Design the grip for one lever of a pair of hedge shears; 200,000 are needed each year. It is pushed sideways by a gloved hand and held on a flat steel tang. All distances run from its front face.

- Tang, 3 mm thick: 20.6 mm wide to 11.4 mm, tapering to 14.6 at 15.4; 14.6 to 50.4, tapering to 10.6 at 54.4; ends at 99.4. It must hold by its edges.
- Steel ferrule over the front: 27.8 mm bore, 16.4 mm deep, 1.8 mm inside corner, 29 mm outside.
- Cross pin: 5 mm, 8.4 mm back, square to the tang's flat, reaching 10.5 mm past the axis. It mustn't show on the far side.
- Hand: 90 mm wide, centred 180 mm back; comfortable between 24 and 36 mm across.
- Worst push: 300 N at the hand's centre.
- Length up to 270 mm; weight at most 0.12 kg.
- Damp hands, dry storage.

Beech is light, and its fibres give enough for steel edges to bed in. Turned from dowel and varnished, the handle weighs about 0.10 kg.

It is 237 mm long, so the hand ends before the rounded butt. The profile swells to 31.5 mm, slims to about 27.4 mm under the hand and widens to 28.5 mm at the butt, which helps to keep a damp hand from slipping off.

Two plain drills make the bore: 14 mm to a depth of 55 and 10 mm to 104. Each tang step is 0.6 mm wider, so its edges bite 0.3 mm, and 4.6 mm stays free beyond the tip. A 3 mm slit, 15.4 mm deep, takes the wide root.

The nose is 28 mm, 0.2 mm over the ferrule's bore, and its 3 mm rounding leads the ferrule on. The 4.9 mm pin hole stops 3 mm short of the far side.

Where the bore ends, 300 N bends the wood with about 9 MPa, which beech carries easily.

The part in CadQuery (millimetres):

```python
"""Handle."""

import math

import cadquery as cq

PLATE = 3
ROOT_L, STEP_L, TANG_L = 16, 55, 100  # behind the ferrule's face
STEP_D, BORE_D = 14, 10  # of the handle's stepped bore
RAMP_L = 4
FERRULE_D = 29
FERRULE_L = 17
FERRULE_T = 0.6
NOSE_BITE = 0.2  # by which the ferrule squeezes the wood
NOSE_D, NOSE_L, NOSE_R = FERRULE_D - 2 * FERRULE_T + NOSE_BITE, FERRULE_L - FERRULE_T, 3
HANDLE_L, BUTT_D, BUTT_R = 237, 28.5, 8
SWELL = [(30, NOSE_L), (31.5, 60), (30, 105)]  # diameter, place
KERF_L = ROOT_L - FERRULE_T  # sawn across the nose; the ferrule draws its cheeks onto the tang's flats
BORES = [(STEP_D, STEP_L), (BORE_D, TANG_L + RAMP_L)]  # diameter, depth
PIN_L = 25
PIN_AT = 9
PIN_PILOT = 4.9

swell = [(d / 2, z) for d, z in SWELL]
c45 = math.sqrt(0.5)

handle = (
    cq.Workplane("XZ")
    .lineTo(NOSE_D / 2 - NOSE_R, 0)
    .threePointArc(
        (NOSE_D / 2 - NOSE_R * (1 - c45), NOSE_R * (1 - c45)),
        (NOSE_D / 2, NOSE_R),
    )
    .lineTo(NOSE_D / 2, NOSE_L)
    .lineTo(*swell[0])
    .threePointArc(swell[1], swell[2])
    .tangentArcPoint((BUTT_D / 2, HANDLE_L - BUTT_R), relative=False)
    .threePointArc(
        (BUTT_D / 2 - BUTT_R * (1 - c45), HANDLE_L - BUTT_R * (1 - c45)),
        (BUTT_D / 2 - BUTT_R, HANDLE_L),
    )
    .lineTo(0, HANDLE_L)
    .close()
    .revolve(360, (0, 0, 0), (0, 1, 0))
)

for diameter, depth in BORES:
    handle = handle.cut(cq.Workplane("XY").circle(diameter / 2).extrude(depth))

kerf = cq.Workplane("XY").rect(FERRULE_D, PLATE).extrude(KERF_L)
pin = (
    cq.Workplane("ZX", origin=(0, NOSE_D / 2, 0))
    .center(PIN_AT - FERRULE_T, 0)
    .circle(PIN_PILOT / 2)
    .extrude(-PIN_L)
)

result = handle.cut(kerf).cut(pin)
```
